Each wheel of a small rail carriage turns on two ball bearings, 10 × 19 × 5 mm, whose inner rings are 12.9 mm across outside. The wheel's seats leave a 10 mm web between the bearings, bored 17 mm. A 10 mm journal passes through both.

When the wheel is mounted, an M8 nut at 12 N m squeezes the inner rings toward each other. Something has to stand between them, so that the nut can be tight and the wheel still turns freely. It mustn't touch the wheel. 1,200 a year.

The nut's pull is about 12 / (0.2 × 0.008) = 7.5 kN. Without a support between the inner rings, all of it would go through the balls.

The support is a plain steel sleeve, turned from C45 bar and faced to 10 mm, the same as the wheel's web. That length is the one that matters. A short sleeve would load the bearings, and a long one would push their outer rings off the web.

The bore is 10.2 mm, so it slips over the journal. Outside it is 13.5 mm with 0.3 mm chamfers, so its flat end reaches 12.9 mm and covers the ring's whole face. On that 46 mm² the pressure is 163 MPa, which suits steel. The wheel's bore stays 1.75 mm away all round.

CAD program (CadQuery, mm):

```python
"""Wheel spacer."""

import cadquery as cq

WIDTH = {608: 7, 698: 6, 6800: 5, 6901: 6}
BEARING_W = WIDTH[6800]
WHEEL_H = 20
STUD_HEAD_D = 13.5

outside = STUD_HEAD_D
inside = 10.2
length = WHEEL_H - 2 * BEARING_W
edge = 0.3

tube = cq.Workplane("XY").circle(outside / 2).extrude(length)
if edge:
    tube = tube.edges("%CIRCLE").chamfer(edge)

result = tube.cut(cq.Workplane("XY").circle(inside / 2).extrude(length))
```
